This cover closes the rear of a small motor, holds its rear bearing and carries a brake of 0.1 N m. From the motor housing's end face, z = 0, with the motor above: the housing is 43 mm across with a 32.05 mm bore; its three M2.5 threads are at radius 18.8, at 30°, 150° and 270°. The bearing, 11 × 5 mm, has its top at z = 2.6 and needs a light axial preload from a wave washer, 0.6 mm high when fitted, below it. The brake, 28 mm wide, mounts at z = −4 with M2 screws at radius 11.5, and three M2.5 standoff studs, 6 mm long, enter at radius 18.8, both at 90°, 210° and 330°. Above the studs the housing has clearance holes, 2.9 mm wide and 4 mm deep. Three 1.2 mm motor leads come out at 60° and two thin sensor leads at 240°, at radius 15.4. All must pass a 44 mm bore. Yearly need: 400.

Bearing alignment comes from a 32.01 mm spigot, 2 mm long, in the bore that also holds the stator. The shield is turned from 6061, and slots and holes are milled on the same slug.

The bearing seat is 11.01 mm, a sliding fit, so that the wave washer can push the bearing along and take up play. Below it a 1 mm lip with a 9.5 mm opening supports the washer. The boss round the seat is 13.8 mm across, a wall of 1.4 mm, and the spigot is hollowed out round it.

The plate is 4 mm thick. That gives the brake's M2 screws two diameters of thread; at 0.1 N m each carries only 0.1 / (3 × 0.0115) = 2.9 N sideways. The standoffs screw into the same plate, and the last 2 mm of their studs stand in the housing's clearance holes.

Two slots, 5.2 mm wide, are open to the rim. The three motor leads need 4 mm side by side, and they can be laid in from outside with their plugs already on.

CAD program (FreeCAD, mm):

```python
"""End shield."""

import FreeCAD as App
import Part
from FreeCAD import Vector
from math import cos, radians, sin

CLEARANCE = {2: 2.4, 2.5: 2.9, 3: 3.4, 4: 4.5, 6: 6.6}
PILOT_PLAY = 0.04
BEARING_FIT = 0.01
BOND_GAP = 0.05
LEAD_IN = 0.3
MOTOR_BEARING = (5, 11, 5, 6.9)
MOTOR_SEAT_D = MOTOR_BEARING[1] + BEARING_FIT
SMALL_SCREW = 2.5
LIP_T = 1
STATOR_D = 32
MOTOR_BOSS_D, MOTOR_LIP_D = 13.8, 9.5
MOTOR_FLANGE_D = 43
MOTOR_SCREW_R = 18.8
SHIELD_T, SHIELD_SPIGOT_L, RECESS_D = 4, 2, 30
SHIELD_SCREW_ANGLES, STANDOFF_ANGLES = (30, 150, 270), (90, 210, 330)
LEAD_SLOT_ANGLES, LEAD_SLOT_W, LEAD_SLOT_R = (60, 240), 5.2, 13
BRAKE_PCD = 23
MINI_SCREW = 2


def polar(r, angle):
    return r * cos(radians(angle)), r * sin(radians(angle))


def ring(r, angles):
    return [polar(r, a) for a in angles]


SHIELD_SCREWS = ring(MOTOR_SCREW_R, SHIELD_SCREW_ANGLES)
STANDOFFS = ring(MOTOR_SCREW_R, STANDOFF_ANGLES)
BRAKE_SCREWS = ring(BRAKE_PCD / 2, STANDOFF_ANGLES)


def half_section(outline):
    """A turned piece's half section from (radius, z) corners."""
    points = [Vector(r, 0, z) for r, z in outline]
    return Part.Face(Part.makePolygon(points + points[:1]))


STATOR_SEAT_D = STATOR_D + BOND_GAP


def boss_recess():
    """The room round a motor bearing's boss."""
    recess = Part.makeCylinder(RECESS_D / 2, SHIELD_SPIGOT_L)
    return recess.cut(Part.makeCylinder(MOTOR_BOSS_D / 2, SHIELD_SPIGOT_L))


def shield_outline():
    """From the face that bears on the housing; the brake's face is below."""
    spigot, bearing, lip = (STATOR_SEAT_D - PILOT_PLAY) / 2, MOTOR_SEAT_D / 2, LIP_T - SHIELD_T
    return [(MOTOR_LIP_D / 2, -SHIELD_T), (MOTOR_FLANGE_D / 2, -SHIELD_T), (MOTOR_FLANGE_D / 2, 0), (spigot, 0), (spigot, SHIELD_SPIGOT_L - LEAD_IN),
            (spigot - LEAD_IN, SHIELD_SPIGOT_L), (bearing + LEAD_IN, SHIELD_SPIGOT_L), (bearing, SHIELD_SPIGOT_L - LEAD_IN), (bearing, lip), (MOTOR_LIP_D / 2, lip)]


def lead_slots():
    end = Part.makeCylinder(LEAD_SLOT_W / 2, 2 * SHIELD_T, Vector(LEAD_SLOT_R, 0, -SHIELD_T))
    sides = Part.makeBox(MOTOR_FLANGE_D / 2, LEAD_SLOT_W, 2 * SHIELD_T, Vector(LEAD_SLOT_R, -LEAD_SLOT_W / 2, -SHIELD_T))
    slot = end.fuse(sides).removeSplitter()
    return [slot.rotated(Vector(0, 0, 0), Vector(0, 0, 1), angle) for angle in LEAD_SLOT_ANGLES]


shield = half_section(shield_outline()).revolve(Vector(0, 0, 0), Vector(0, 0, 1), 360)
shield = shield.cut(boss_recess())
for slot in lead_slots():
    shield = shield.cut(slot)
for places, d in ((SHIELD_SCREWS, CLEARANCE[SMALL_SCREW]), (STANDOFFS, SMALL_SCREW), (BRAKE_SCREWS, MINI_SCREW)):
    for x, y in places:
        shield = shield.cut(Part.makeCylinder(d / 2, SHIELD_T + SHIELD_SPIGOT_L, Vector(x, y, -SHIELD_T)))

result = shield.removeSplitter()
Part.show(result)
```
